A servo's output gear needs a lower axle, which also turns the position sensor. The datum is the top of a plastic hub in the case; heights go up from it.

- Hub: 1.44 mm bore, chamfered to 1.64 mm at the top, from −2.0 to 0
- Sensor: hollow rotor for a 1.4 mm D shaft, its flat 0.54 mm from the axis, from −4.6 to −2.3; it may carry no load
- A loose gear, bore 1.43 mm, turns on the axle from 1.7 to 6.1 and needs support from below
- The teeth of a neighbouring gear pass 1.38 mm from the axis, from 0.2 to 1.2
- Output gear: 1.38 mm hole with a flat 0.54 mm from the axis, in line with the sensor's, from 6.2 through a 1 mm web, then a round 1.38 mm socket. The socket's last 0.45 mm is only 1.3 wide, and its floor is at 9.4.

The axle must turn with the output gear, in one fixed angle to the sensor. The hub pushes it sideways with up to 16 N. Fitting an arm pushes 30 N down from the socket's floor. Grease, some damp; 100,000 a year.

The sensor sets the diameter at 1.4 mm, so the material has to provide the strength. From the middle of the hub to the output gear is 7.2 mm: 16 × 7.2 / 0.23 mm³ at the flat is 500 MPa. Annealed 420 stainless would bend; hardened to 50 HRC it has ample reserve.

The push needs a shoulder. A collar, 2.4 mm across and 1.55 long, is upset in heading, which wastes no bar. It stands on the hub at 30 / 2.4 mm² = 12 MPa, so the sensor stays unloaded. Its top carries the loose gear.

After hardening, the shaft is ground all along. Both flats, 0.55 mm from the axis, are ground in one holding and lie in line, so sensor and output gear can go on one way only.

The upper 0.6 mm tapers to 0.9 mm to reach the narrow end of the socket. Its end face sets the output's height, so it is ground to 0.02 mm from the collar.

CAD program (OpenSCAD, mm):

```openscad
// Drive shaft. A push on the arm goes down this shaft and by its collar into the hub, past the loose second gear and short of the sensor.
//
// z = 0 is the shaft's lower end, 4.4 below the hub's top. The constants count heights from the servo's base, where the hub's top is at 18.

$fn = 96;

SECOND_WHEEL_LOW = 19.7;
END_PLAY = 0.1;  // at each thrust face of a gear
DRIVE_D = 1.4;
DRIVE_Z = 13.6;
DRIVE_TOP = 27.4;
DRIVE_CHAMFER = 0.25;
DRIVE_FLAT = 0.55;  // one flat at each end, in line, so far from the axis
LOWER_FLAT_L = 2.3;
UPPER_FLAT_L = 3.3;
DRIVE_NOSE_L = 0.6;  // the taper at the upper end, whose ground face sets the output's end float
BEARING_HIGH = 18;
THRUST_D = 2.4;  // the shaft's collar, which stands on the hub and carries the second gear
THRUST_PLAY = 0.05;
THRUST_LOW = BEARING_HIGH + THRUST_PLAY;
THRUST_HIGH = SECOND_WHEEL_LOW - END_PLAY;

length = DRIVE_TOP - DRIVE_Z;

module turned_shaft() {
    r = DRIVE_D / 2;
    rotate_extrude()
        polygon([
            [0, 0],
            [r - DRIVE_CHAMFER, 0],
            [r, DRIVE_CHAMFER],
            [r, THRUST_LOW - DRIVE_Z],
            [THRUST_D / 2, THRUST_LOW - DRIVE_Z],
            [THRUST_D / 2, THRUST_HIGH - DRIVE_Z],
            [r, THRUST_HIGH - DRIVE_Z],
            [r, length - DRIVE_NOSE_L],
            [r - DRIVE_CHAMFER, length],
            [0, length]
        ]);
}

module flat_cut(start, flat) {
    translate([DRIVE_FLAT, -DRIVE_D / 2, start])
        cube([DRIVE_D, DRIVE_D, flat]);
}

difference() {
    turned_shaft();
    flat_cut(0, LOWER_FLAT_L);
    flat_cut(length - UPPER_FLAT_L, UPPER_FLAT_L);
}
```
